Needed: 60,000 a year of the piece that holds a folding wire leg under the floor of a small charcoal grill. Datum: the leg's pivot axis, 2.25 mm below the flat floor; y along the axis, x outboard.

- The leg is 4.5 mm wire. Its two ends lie on the axis from |y| = 12 to 22, then bend at 7 mm radius into arms at |y| = 29. Open, the arms run outboard against the floor, straight to x = 13.9.
- The arms spring inward with about 16 N.
- The leg swings 127° to fold, and must stay put both open and folded. Moving it takes 30 N or less at the foot.
- Worst load: 67 N away from the floor.
- The floor has a hollow from x = 9.9 outward, |y| < 8.4; no joint there.
- Stay within 13 mm below the axis.
- Hot, sometimes wet.

A hat section does the holding: a channel 4.8 mm wide and deep gives the 4.5 mm wire 0.3 mm of play, and two 8 mm flanges, 46 mm long, lie flat on the floor for spot welds clear of the hollow. It is stamped from 0.8 mm stainless 430 and small enough to tumble.

The detent comes from the same blank. The outboard flange turns down 13.6 mm from the axis into a plate with a nose at each side. The noses reach about 0.9 mm past the inner faces of the arms, so the leg must spread to pass. Above each nose a 15° ramp turns the arm's inward spring into a push against the floor. Below it a tapered lead-in starts the snap.

The crown is 48 mm long, a little longer than the flanges, so that the leg's bends pinch its ends when folded.

The part in CadQuery (millimetres):

```python
"""Leg keeper, as it hangs under the floor.

x and y are the brief's; z = 0 is the underside of the crown, 3.35 mm below the pivot axis, and z runs up to the floor.
"""

from math import cos, radians, tan
import cadquery as cq

THICK = 0.8  # of the sheet
BEND_R = 1.2
CORNER_R = 1
PLAY = 0.3  # of every wire in its seat
LEG_D = 4.5
HIP_Y = 29
KEEPER_L, KEEPER_FLANGE = 46, 8
KEEPER_W = KEEPER_H = LEG_D + PLAY
CROWN_L = 48  # the bends of the leg ride over the ends of the crown, and hold it folded
DETENT_X = KEEPER_W / 2 + THICK + 2 * BEND_R + KEEPER_FLANGE
DETENT_LIFT, DETENT_RAMP = 1, 15  # the arms of the open leg snap in over two noses, whose ramps press them against the floor
DETENT_TOP, DETENT_H, DETENT_LEAD = 2.4, 9.5, 1  # down from the floor; taper of the lead-in
DETENT_Y = HIP_Y - LEG_D / 2 + DETENT_LIFT

OUTER_R = BEND_R + THICK
FLOOR_Z = KEEPER_H + THICK
CROWN_X = KEEPER_W / 2 - BEND_R  # half width of the flat crown
FLANGE_X = KEEPER_W / 2 + OUTER_R  # where the flat of the flange begins


def on_ramp(down):
    """Half width of a detent at this depth, on the ramp that touches the arm of the open leg."""
    return HIP_Y - LEG_D / 2 / cos(radians(DETENT_RAMP)) + (down - LEG_D / 2) * tan(radians(DETENT_RAMP))


DETENT_FACE = [
    (DETENT_TOP, on_ramp(DETENT_TOP)),
    (DETENT_TOP + (DETENT_Y - on_ramp(DETENT_TOP)) / tan(radians(DETENT_RAMP)), DETENT_Y),
    (DETENT_H, DETENT_Y - DETENT_LEAD),
]

crown = cq.Workplane("XY").box(2 * CROWN_X, CROWN_L, THICK, centered=(True, True, False))

# crown, walls and flanges, bent from one strip
hat = (
    cq.Workplane("XZ")
    .moveTo(0, 0)
    .lineTo(CROWN_X, 0)
    .tangentArcPoint((OUTER_R, OUTER_R))
    .lineTo(KEEPER_W / 2 + THICK, KEEPER_H - BEND_R)
    .tangentArcPoint((BEND_R, BEND_R))
    .lineTo(FLANGE_X + KEEPER_FLANGE, KEEPER_H)
    .lineTo(FLANGE_X + KEEPER_FLANGE, FLOOR_Z)
    .lineTo(FLANGE_X, FLOOR_Z)
    .tangentArcPoint((-OUTER_R, -OUTER_R))
    .lineTo(KEEPER_W / 2, OUTER_R)
    .tangentArcPoint((-BEND_R, -BEND_R))
    .lineTo(0, THICK)
    .close()
    .extrude(KEEPER_L / 2, both=True)
    .mirror("YZ", union=True)
)

# one flange is bent down again, to carry the detents
lip = (
    cq.Workplane("XZ")
    .moveTo(FLANGE_X, KEEPER_H)
    .lineTo(FLANGE_X + KEEPER_FLANGE, KEEPER_H)
    .tangentArcPoint((BEND_R, -BEND_R))
    .lineTo(DETENT_X, FLOOR_Z - DETENT_TOP)
    .lineTo(DETENT_X + THICK, FLOOR_Z - DETENT_TOP)
    .lineTo(DETENT_X + THICK, FLOOR_Z - OUTER_R)
    .tangentArcPoint((-OUTER_R, OUTER_R))
    .lineTo(FLANGE_X, FLOOR_Z)
    .close()
    .extrude(KEEPER_L / 2, both=True)
)

detents = (
    cq.Workplane(cq.Plane(origin=(DETENT_X, 0, FLOOR_Z), xDir=(0, 0, -1), normal=(1, 0, 0)))
    .polyline(DETENT_FACE + [(down, -y) for down, y in reversed(DETENT_FACE)])
    .close()
    .extrude(THICK)
    .edges("|X and (>Y or <Y)")
    .fillet(2)
    .edges("|X and >Z")
    .fillet(0.4)
    .edges("|X and <Z")
    .fillet(CORNER_R)
)

result = hat.union(crown).union(lip).union(detents)
```
